We need the hand lever that switches a motor starter unit. The datum is its pivot axis, in its middle plane: X right, Y up, Z forward. At off it hangs down. It swings up 100° to on, and 8° past off to reset.

It turns on a 6 mm pin in a fixed base, and straddles the base's fin, 6 mm thick with a radius of 52 mm, the boss on it, 13.6 mm wide with a radius of 34 mm, and its hub, 14.6 mm wide at the axis and 15.0 mm at its foot, with a spring washer each side. The base's face, at Z −17, must stop it: at Y 43 when on, at Y −11 to −33 at reset.

A link at X 13.2 hangs on a shoulder screw with 5 mm of M4 thread, at Y −7.7, Z −9.2 when off. From there it runs back, rising 5°. The door's slot ends at X −17.

The fin's 8 mm padlock hole, at Y −26, Z 34, must be free at off, and a shackle in it must block the lever. With the link blocked, at off by the interlocks or about a third of the way up by a welded contact, 150 N at 80 mm radius may do no damage. Indoors; 20,000 a year.

A fork with stops and a shaped grip suits zinc die casting. The lever is cast on its side, and one slide forms the gap. The pivot hole and the link's thread are drilled afterwards.

It is 26 mm wide, 0.2 mm clear of the link. The gap is 15.4 mm wide at the axis and opens by 0.7° a side toward the base, so that the slide can draw. It ends at 54 mm radius, 2 mm beyond the fin. At on, its narrower part comes beside the hub's foot, 14.96 mm wide there; the gap is 15.21 mm there, and clears it by 0.25 mm in all. A gap 0.3 mm narrower would be only 14.91 mm there, so the cheeks would rub over the last 5°.

Each cheek has a pointer that lands on the base at on, and a heel that lands at reset. Between pointer and grip a notch leaves the padlock hole free at off. Lifted about 11°, the grip meets the shackle.

The blocked link takes 150 × 80 / 12 = 1.0 kN when square to its crank, but at off it lies 45° from it, and takes 1.0 / sin 45° = 1.4 kN. Its thread sits in a cheek 5.16 mm thick, so the 5 mm screw stays out of the gap. The screw presses the zinc with 1400 / (4 × 5) = 70 MPa on average, about a third of its yield. But the link, 2 mm thick, pulls 1.2 mm outside the cheek, and tips the screw with 1.4 × 1.2 = 1.7 N m. If the screw were loose, the thread's mouth would take 70 × (4 + 6 × 1.2 / 5) = 380 MPa, beyond that yield. So the screw must be tightened to 2 N m: its 5.9 mm shoulder then sits on the cheek with about 2 / (0.2 × 4) = 2.5 kN, and 1.7 × 8 × 5.9 / (5.9² + 4²) = 1.6 kN is enough to keep it from lifting.

The grip reaches 81.5 mm below the axis. Pockets on both sides leave a 3 mm web, which avoids a thick, slow-cooling lump.

The model, in FreeCAD:

```python
"""Handle. The origin is the brief's datum, but here x points left, y forward and z up."""

import FreeCAD as App
import Part
from FreeCAD import Vector
from math import acos, atan2, copysign, cos, degrees, hypot, radians, sin, tan

DRAFT = 1
POST_Y = 200
HANDLE_AT, HANDLE_W, HANDLE_SWING = (-153, 238, 162), 26, 100  # when on, the handle's pointers land on its base
HANDLE_RESET = 8  # pressed so far past off, it latches a tripped breaker again
HUB_R = 16
FIN_R = 52
FORK_GAP = 15.3  # at the washers' front edge; when on, its narrower part must clear the hub's foot, 14.96 wide there
HANDLE_PIN = 6
FORK_DRAFT = 0.7
BASE_H = 21
HANDLE_EDGE_R = 2.8
POINTER_R = 8
POINTER_REACH = 43
HANDLE_PIVOT = HANDLE_AT[1] - POST_Y
HANDLE_GRIP = [(13, -50, 20), (13, -81.5, 12), (42, -81.5, 12), (42, -52, 20), (13, -19, 10)]  # y, z and radius of each corner
HANDLE_TAPER, HANDLE_GRIP_W = (-50, -84), 16  # the grip narrows between these levels
HANDLE_HOLLOW, HANDLE_WEB = [(16.5, -54, 10), (16.5, -78, 10), (38.5, -78, 10), (37.5, -45, 7)], 3
HANDLE_HEEL = (-11, -33)
WAVE_D = 12
CRANK_R = 12
CRANK_START = -90 - HANDLE_SWING / 2
PIVOT_SHANK = 4


def polar(radius, angle, centre=(0, 0)):
    return centre[0] + radius * cos(radians(angle)), centre[1] + radius * sin(radians(angle))


def swung(point, angle, centre=(0, 0)):
    """Where a point of a lever lies when the lever, pivoted at centre, is turned by angle."""
    return polar(point[1], angle + 90, polar(point[0], angle, centre))


def both_sides(half):
    """The right half of a profile, followed by its mirror image."""
    return [*half, *[(-p[0], *p[1:]) for p in reversed(half)]]


def outline(corners, z=0, inset=0):
    """A polygon; a third number at a corner is its radius. Inset shrinks a counterclockwise one with all corners round."""
    bends = []
    for i, (x, y, *rounding) in enumerate(corners):
        corner = Vector(x, y, z)
        if not rounding:
            bends.append([corner])
            continue
        radius = rounding[0]
        back = (Vector(*corners[i - 1][:2], z) - corner).normalize()
        ahead = (Vector(*corners[(i + 1) % len(corners)][:2], z) - corner).normalize()
        middle = (back + ahead).normalize()
        angle = back.getAngle(ahead) / 2
        centre = corner + middle * (radius / sin(angle))
        arc = [
            corner + back * (radius / tan(angle)),
            centre - middle * radius,
            corner + ahead * (radius / tan(angle)),
        ]
        scale = 1 - copysign(inset, ahead.cross(back).z) / radius  # hollow corners grow
        bends.append([centre + (p - centre) * scale for p in arc])
    edges = []
    for i, bend in enumerate(bends):
        edges.append(Part.LineSegment(bends[i - 1][-1], bend[0]).toShape())
        if len(bend) > 1:
            edges.append(Part.Arc(*bend).toShape())
    return Part.Wire(edges)


def lean(height, draft=DRAFT):
    return height * tan(radians(draft))


def pad_x(corners, span, draft):
    """An outline in y and z, extruded along x; it narrows toward the second end of the span."""
    inset = lean(abs(span[1] - span[0]), draft)
    solid = Part.makeLoft([outline(corners, span[0]), outline(corners, span[1], inset)], True, True)
    solid.Placement = App.Placement(Vector(0, 0, 0), App.Rotation(Vector(0, 1, 0), Vector(0, 0, 1), Vector(1, 0, 0)))
    return solid


POINTER = swung((BASE_H + POINTER_R - HANDLE_PIVOT, POINTER_REACH), -HANDLE_SWING)  # from the handle's pivot


def fork_room():
    """The gap between the handle's cheeks; it clears the fin and widens toward the base."""
    reach = FIN_R + 2
    wedge = outline(both_sides([(FORK_GAP / 2 + lean(WAVE_D / 2 - y, FORK_DRAFT), y) for y in (-reach - 1, reach + 1)]), -reach - 1)
    gap = Part.Face(wedge).extrude(Vector(0, 0, 2 * reach + 2))
    sides = Part.makePolygon([
        Vector(-FORK_GAP, 0, reach),
        Vector(-FORK_GAP, -reach - 1, reach),
        Vector(-FORK_GAP, -reach - 1, -reach),
        Vector(-FORK_GAP, 0, -reach),
    ])
    end = Part.Arc(Vector(-FORK_GAP, 0, -reach), Vector(-FORK_GAP, reach, 0), Vector(-FORK_GAP, 0, reach)).toShape()
    gap = gap.common(Part.Face(Part.Wire(sides.Edges + [end])).extrude(Vector(2 * FORK_GAP, 0, 0)))
    return gap.makeFillet(2, [e for e in gap.Edges if e.CenterOfMass.y > -reach and abs(e.CenterOfMass.x) > 1])


def handle_casting():
    """A fork astride the fin, with a pointer on each cheek; the origin is its pivot."""
    half = HANDLE_W / 2
    brow = degrees(atan2(POINTER[1], POINTER[0]) + acos((HUB_R - POINTER_R) / hypot(*POINTER)))  # square to the edge that joins hub and pointer
    back, heel = 175 + HANDLE_RESET, [swung((BASE_H - HANDLE_PIVOT, z), HANDLE_RESET) for z in HANDLE_HEEL]  # the heel lands on the base at reset

    def round_corner(centre, radius, start, end):
        return (*polar(radius / cos(radians((end - start) / 2)), (start + end) / 2, centre), radius)

    profile = [
        round_corner(POINTER, POINTER_R, -65, brow), round_corner((0, 0), HUB_R, brow, back), (*heel[0], 30), (*heel[1], 6), *HANDLE_GRIP,
    ]
    flank = Part.Face(outline([
        (half, 2 * HUB_R), (half, HANDLE_TAPER[0], 80), (HANDLE_GRIP_W / 2, HANDLE_TAPER[1]), (HANDLE_W, HANDLE_TAPER[1]), (HANDLE_W, 2 * HUB_R),
    ]))
    flank.rotate(Vector(0, 0, 0), Vector(1, 0, 0), 90)
    flank.translate(Vector(0, -FIN_R, 0))

    handle = pad_x(profile, (0, half), DRAFT)
    handle = handle.cut(flank.extrude(Vector(0, 3 * FIN_R, 0)))
    handle = handle.makeFillet(HANDLE_EDGE_R, [e for e in handle.Edges if e.BoundBox.XMin > 1 and e.BoundBox.ZLength > 0.01])
    handle = handle.cut(pad_x(HANDLE_HOLLOW, (half, HANDLE_WEB / 2), 5))  # the oval follows the fork
    handle = handle.makeFillet(2, [e for e in handle.Edges if abs(e.CenterOfMass.x - HANDLE_WEB / 2) < 0.001])
    handle = handle.fuse(handle.mirror(Vector(0, 0, 0), Vector(1, 0, 0)))
    return handle.cut(fork_room())


half = HANDLE_W / 2
handle = handle_casting()
handle = handle.cut(Part.makeCylinder((HANDLE_PIN + 0.1) / 2, HANDLE_W, Vector(-half, 0, 0), Vector(1, 0, 0)))
handle = handle.cut(Part.makeCylinder(PIVOT_SHANK / 2, half, Vector(-half, *polar(CRANK_R, CRANK_START)), Vector(1, 0, 0)))

result = handle
Part.show(result)
```
